Design the side plate of a levelling tool that hangs in front of a vertical slide. Each tool has one on either side, so 400 a year.

Datum: the slide plate's back face and the gear case lid's top; X forward, Z up.
- The slide plate has M4 threads in its side edges at (4, 22) and (4, 48).
- Seven square bars, 15 mm, run across the tool with M4 threads in their ends. Their centres are at (122, 7.5), (189, 7.5), (67.5, 150), (67.5, 196), (112.4, 190.2), (136.2, 158) and (177.8, 101.7).
- A sheet cover fits between the two sides. Its outer face runs up at X = 202 from the lid to Z = 84, slopes to (109, 210), then runs back level to X = 19.

The lift can press the tool down so that 420 N pushes up at X = 130; each side takes half. Mortar splashes it, and hands touch its edges.

The part is a bracket as well as a cover. Half the thrust, 210 N, acts 126 mm ahead of the slide's screws: 26 N m. Those screws are 26 mm apart, so each takes about 1,020 N. In 4 mm sheet the bearing pressure is 1020 / (4 × 4) = 64 MPa, which 5052 stands easily.

The plate is flat, with nine plain 4.5 mm holes and no countersinks. One part therefore serves both sides and needs only one cutting program. It is laser-cut, tumbled and powder-coated.

The outline is 204 × 210 mm. Front, slope and top follow the cover's outer face, so the two finish flush. At the foot the plate reaches back to X = -2, so that the slide's screws have metal behind them. Above the slide's screws it steps forward to X = 19. All corners are rounded to 3 mm for the hands.

The model, in CadQuery:

```python
"""Cheek."""

import math
import cadquery as cq

CLEAR = {3: 3.4, 4: 4.5, 5: 5.5, 6: 6.6, 8: 9}
HALF_LENGTH = 250
PLATE = 8
THIN = 1.5
RAIL_FACE = HALF_LENGTH + PLATE
GUIDE_H = 24
GUIDE_SEAT = 1
CARRIAGE_X = RAIL_FACE - GUIDE_SEAT + GUIDE_H
CARRIAGE_T = 9
LIFT_GUIDE_H = 13
LIFT_FACE = CARRIAGE_X + CARRIAGE_T
SLIDE_X = LIFT_FACE + LIFT_GUIDE_H
SLIDE_STEP_Z = 160
SLIDE_SCREW_Z = (122, 148)
CASE_Z = 70
CASE_H = 24
CASE_LID_T = 6
LID_TOP = CASE_Z + CASE_H + CASE_LID_T
CHEEK_T = 4
CHEEK_X = (322, 412, 505)
CHEEK_TOP = 310
CHEEK_KNEE = 184
CHEEK_FOOT_X = 301
SLOPE = math.degrees(math.atan2(CHEEK_TOP - CHEEK_KNEE, CHEEK_X[2] - CHEEK_X[1]))
CROSS_BAR = 15
LID_BAR_X, MAST_BAR_Z, SLOPE_BAR_AT = (425, 492), (250, 296), (18, 58, 128)
MAST_X = 388
MAST = (20, 40, 2)


def on_slope(along, inside):
    """A point so far down the tool cover's slope, and so far under it."""
    c, s = math.cos(math.radians(SLOPE)), math.sin(math.radians(SLOPE))
    return CHEEK_X[1] + along * c - inside * s, CHEEK_TOP - along * s - inside * c


MAST_REAR = MAST_X - MAST[0] / 2
CROSS_BARS = (  # x and z of the middle
    [(x, LID_TOP + CROSS_BAR / 2) for x in LID_BAR_X]
    + [(MAST_REAR - CROSS_BAR / 2, z) for z in MAST_BAR_Z]
    + [on_slope(along, THIN + CROSS_BAR / 2) for along in SLOPE_BAR_AT]
)
CHEEK_HOLES = CROSS_BARS + [(SLIDE_X + PLATE / 2, z) for z in SLIDE_SCREW_Z]


def make_cheek():
    """A sloping teal side of the tool. It lies flat here: X points forward and Y up, and the brief's datum is at X = 303, Y = 100."""
    rear, brow, front = CHEEK_X
    return (
        cq.Workplane("XY")
        .polyline([
            (CHEEK_FOOT_X, LID_TOP),
            (front, LID_TOP),
            (front, CHEEK_KNEE),
            (brow, CHEEK_TOP),
            (rear, CHEEK_TOP),
            (rear, SLIDE_STEP_Z + rear - CHEEK_FOOT_X),
            (CHEEK_FOOT_X, SLIDE_STEP_Z),
        ])
        .close()
        .extrude(CHEEK_T)
        .edges("|Z")
        .fillet(2 * THIN)
        .faces(">Z")
        .workplane(origin=(0, 0, CHEEK_T))
        .pushPoints(CHEEK_HOLES)
        .hole(CLEAR[4])
    )


result = make_cheek()
```
